A swing arm on a press tool needs a base. Datum is the pivot axis, with heights from the top edge of the bracket that carries the base. The bracket's back face lies 6 mm in front of the axis. It has M5 threads 15 mm either side, 5 mm down, and 4 mm dowels 8.5 mm either side, 6 mm down, standing out 8 mm.

A toothed locking ring, 38 × 28 mm, has its back at height 10 and its tooth plane at 14. Its four 3 mm pins, 2.5 mm long, lie on a 33 mm circle, the first 47° from the bracket's line. A 12 × 16 mm sleeve must stand up to height 22.5, and a 5 × 16 mm stop pin up to 19, at 10 mm radius and 45°. An M8 stud clamps the arm. A pusher passes below, its top at −24. The arm brings 13.6 N m and 220 N; 20 a year.

Ring, sleeve and stop pin must agree with each other, so their seats are cut in one set-up from above, in a block of 6061 aluminium. The teeth are on the bought steel ring, so the block itself need not be hard.

The block is 42 mm wide. It stands against the bracket's back and reaches over its top edge with 0.2 mm of air, so it bears only on the back face. Its front is rounded to the ring's 19 mm radius. The underside at height −14 leaves the pusher 10 mm.

The ring lies round a 27.9 mm boss in a 4 mm deep seat, with its pins in 2.98 mm press holes. The sleeve is pressed 7.5 mm deep above the M8 thread. Two M5 screws run through the full 58 mm behind the bracket, and the dowel holes are 4.02 mm, to slip on.

The top also has a 22 mm wide channel with two M6 threads.

The model, in OpenSCAD:

```openscad
// Pivot block. The origin lies on the pivot axis, 30 mm below the bracket's top edge;
// x runs along the bracket, y away from its back face, z up.

$fn = 96;
eps = 0.01;

LEAD_IN = 0.5;
PIN_TIGHT = 0.02;  // undersize of the press holes for the ring's pins, the sleeve and the stop pin
COLLAR_T = 10;
FLANGE_T = 10;
BAR_L = 151;
BAR_Y = COLLAR_T + FLANGE_T;
DOWEL_L = 16;
DOWEL_SLIP = 4.02;  // these holes slip onto the bracket's two dowels
DOWEL_DEPTH = DOWEL_L / 2 + LEAD_IN;
BRACKET_T = 15;
POCKET_DEPTH = 12;
BRACKET_FRONT = BAR_Y + BAR_L - POCKET_DEPTH;
BRACKET_BACK = BRACKET_FRONT + BRACKET_T;
CROWN = 30;
PIVOT_Y = 180;
BLOCK_W = 42;
BLOCK_BACK = 52;
BLOCK_CHAMFER = 3;
BLOCK_NOSE_ANGLE = 30;  // its front runs out round the locking ring
BLOCK_BOTTOM = 16;
BLOCK_TOP = 44;
BLOCK_STEP = BRACKET_BACK - PIVOT_Y;
BLOCK_LEDGE = CROWN + 0.2;
CHANNEL_W = 22;
CHANNEL_FROM = 16;
CHANNEL_TO = 50;
CHANNEL_DEPTH = 4;
CHANNEL_R = 3.5;
NEST_YS = [23, 43];
NEST_THREAD = 6;
BLOCK_SCREW_CLEARANCE = 5.5;  // M5, ISO 273 medium
BLOCK_SCREW_X = 15;
BLOCK_SCREW_Z = 25;
BLOCK_DOWEL_X = 8.5;
BLOCK_DOWEL_Z = 24;
KNOB_THREAD = 8;
PIVOT_D = 12;
PIVOT_SEAT = 7.5;
STOP_D = 5;
STOP_R = 10;
STOP_ANGLE = 45;
STOP_HOLE_L = 11.5;
TEETH = 60;
RING_D = 38;
RING_BORE = 28;
RING_H = 4;
RING_PINS = 4;
RING_PIN_D = 3;
RING_PIN_HOLE = 2.8;
BOSS_D = RING_BORE - 0.1;
BLOCK_SEAT_D = 48;
ARM_ANGLE = 47;
BLOCK_TEETH_TURN = (90 + ARM_ANGLE + 180 / TEETH) % (360 / TEETH);
BLOCK_H = BLOCK_TOP - BLOCK_BOTTOM;


// A hole that goes down from the origin.
module hole(d, depth) {
    translate([0, 0, -depth])
        cylinder(d = d, h = depth + eps);
}

module make_ring(outside, bore, length) {
    linear_extrude(length)
        difference() {
            circle(d = outside);
            circle(d = bore);
        }
}

module block_channel() {
    translate([0, (CHANNEL_FROM + CHANNEL_TO) / 2])
        offset(r = CHANNEL_R)
            square([CHANNEL_W - 2 * CHANNEL_R, CHANNEL_TO - CHANNEL_FROM - 2 * CHANNEL_R], center = true);
}

module block_outline() {
    half = BLOCK_W / 2;
    apex = -RING_D / 2 / cos(BLOCK_NOSE_ANGLE);
    corner = apex + half * tan(BLOCK_NOSE_ANGLE);
    hull() {
        circle(d = RING_D);
        polygon([[half, corner], [half, BLOCK_BACK], [-half, BLOCK_BACK], [-half, corner]]);
    }
}

module block_body() {
    difference() {
        translate([0, 0, BLOCK_BOTTOM])
            linear_extrude(BLOCK_H)
                block_outline();

        // step under the nose
        translate([-BLOCK_W, BLOCK_STEP - RING_D, BLOCK_BOTTOM - 1])
            cube([2 * BLOCK_W, RING_D, BLOCK_LEDGE - BLOCK_BOTTOM + 1]);

        // chamfers along the top
        for (side = [-1, 1])
            translate([side * BLOCK_W / 2, 0, BLOCK_TOP])
                rotate([0, 45, 0])
                    cube([BLOCK_CHAMFER * sqrt(2), 2 * BLOCK_BACK + 2, BLOCK_CHAMFER * sqrt(2)], center = true);
    }
}

difference() {
    block_body();

    // channel
    translate([0, 0, BLOCK_TOP - CHANNEL_DEPTH])
        linear_extrude(CHANNEL_DEPTH + eps)
            block_channel();

    // seat of the locking ring, and its pins
    translate([0, 0, BLOCK_TOP - RING_H])
        make_ring(BLOCK_SEAT_D, BOSS_D, RING_H + eps);
    for (i = [0 : RING_PINS - 1])
        rotate([0, 0, BLOCK_TEETH_TURN + (2 * i + 1) * 180 / RING_PINS])
            translate([(RING_D + RING_BORE) / 4, 0, BLOCK_TOP - RING_H])
                hole(RING_PIN_D - PIN_TIGHT, RING_PIN_HOLE);

    // nests
    for (y = NEST_YS)
        translate([0, y, BLOCK_TOP])
            hole(NEST_THREAD, BLOCK_H + 1);

    // pivot
    translate([0, 0, BLOCK_TOP]) {
        hole(KNOB_THREAD, BLOCK_H + 1);
        hole(PIVOT_D - PIN_TIGHT, PIVOT_SEAT);
    }

    // stop pin
    translate([STOP_R * cos(STOP_ANGLE), STOP_R * sin(STOP_ANGLE), BLOCK_TOP])
        hole(STOP_D - PIN_TIGHT, STOP_HOLE_L);

    // screws and dowels of the bracket
    for (side = [-1, 1]) {
        translate([side * BLOCK_SCREW_X, BLOCK_BACK, BLOCK_SCREW_Z])
            rotate([-90, 0, 0])
                hole(BLOCK_SCREW_CLEARANCE, BLOCK_BACK - BLOCK_STEP + 1);
        translate([side * BLOCK_DOWEL_X, BLOCK_STEP, BLOCK_DOWEL_Z])
            rotate([90, 0, 0])
                hole(DOWEL_SLIP, DOWEL_DEPTH);
    }
}
```
